Join a welded box boom to the lifting saddle of a robot column, so that it can be levelled on site and comes back to the same place after removal.

The boom lies across the saddle's front. Measure heights from the boom's underside and sideways from the column's centreline. The boom is 470 mm high and its rear wall is welded to your part. Three ribs, 20 mm thick, stand on the boom at -180, 0 and +180 mm and reach 88 mm up your part.

The saddle is 690 mm wide and 39 mm thick, and ends at +585. It has an opening from +5 to +405, 150 mm to either side. A drive guard ends at -185.

The joint carries 16.5 kN m in its own plane, 9.5 kN of weight, and 3 kN m that tips the boom forward. Quantity: 60 a year.

The main load tries to turn the joint in its own plane, so friction has to hold it. Twelve M20 screws at about 120 kN each, with a friction of 0.15, give 216 kN. On their mean radius of 345 mm that is 75 kN m, against 16.5 kN m.

The plate is 630 x 725 mm, which leaves room for screws below and above the boom. Two rows sit 125 and 75 mm under its underside, and one row 60 mm over its top. At 90 and 270 mm from the centreline, the upper screws fall clear of the ribs, and all twelve miss the saddle's opening.

It is plasma-cut from 30 mm S355 and welded on. Then 5 mm is milled off its face, because welding pulls it out of flat. The 22 mm holes leave play for levelling. Two 16 mm dowel holes are reamed through flange and saddle afterwards, and they bring the boom back to its place.

The model, in build123d:

```python
"""Boom flange.

FLANGE_Z, FLANGE_TOP and the holes' heights are over the floor; the boom's underside is at 3285.
The plate is drawn lying flat: y = 0 is its lower edge, 160 under the boom's underside, and z = 0 is the face that meets the saddle.
"""

from collections import namedtuple
from build123d import *

CLEAR = {3: 3.4, 4: 4.5, 5: 5.5, 6: 6.6, 8: 9, 10: 11, 12: 13.5, 16: 17.5, 20: 22}  # ISO 273
WELD_STOCK = 5  # milled off the seats of rails, rings and the boom, after welding and stress relief
CUT = Mode.SUBTRACT
ORIGIN = [(0, 0)]


def up(z=0):
    return Pos(0, 0, z)


def grid(xs, ys):
    return [(x, y) for x in xs for y in ys]


def both(half, middle=0):
    return middle - half, middle + half


def on(frame, points):
    return [frame * Pos(x, y) for x, y in points]


FLANGE_W, FLANGE_Z, FLANGE_TOP, FLANGE_T = 630, 3125, 3850, 30 - WELD_STOCK
FLANGE_BOLTS = grid((-270, -90, 90, 270), (3160, 3210, 3815))
FLANGE_DOWELS = grid(both(180), (3160,))
Bore = namedtuple("Bore", "at along d depth through kind")
HOLES = []  # the hole table of the piece that was last drawn


def disc(frame, d, z0, z1, mode=Mode.ADD, at=ORIGIN):
    with Locations(*on(frame * up((z0 + z1) / 2), at)):
        Cylinder(d / 2, abs(z1 - z0), mode=mode)


def outline(points, radius=0, frame=Location()):
    """A polygon with rounded corners, as a face that looks along the frame's z."""
    if sum(a[0] * b[1] - b[0] * a[1] for a, b in zip(points, [*points[1:], points[0]])) < 0:
        points = points[::-1]
    face = Face(Wire.make_polygon(points))
    return frame * (face.fillet_2d(radius, face.vertices()) if radius else face)


def corners(xs, ys):
    return [(xs[0], ys[0]), (xs[1], ys[0]), (xs[1], ys[1]), (xs[0], ys[1])]


def drill(frame, points, d, depth, through=True, kind="drill"):
    """Holes into the face that the frame lies on. kind: drill, ream or flat (a counterbore or spot face)."""
    disc(frame, d, -depth, 0, CUT, points)
    HOLES.extend(Bore(p.position, -Plane(frame).z_dir, d, depth, through, kind) for p in on(frame, points))


with BuildPart() as flange:
    extrude(outline(corners(both(FLANGE_W / 2), (0, FLANGE_TOP - FLANGE_Z)), 6), FLANGE_T)
    face = Pos(0, -FLANGE_Z, FLANGE_T)
    drill(face, FLANGE_BOLTS, CLEAR[20], FLANGE_T)
    drill(face, FLANGE_DOWELS, 16, FLANGE_T, kind="ream")

result = flange.part
```
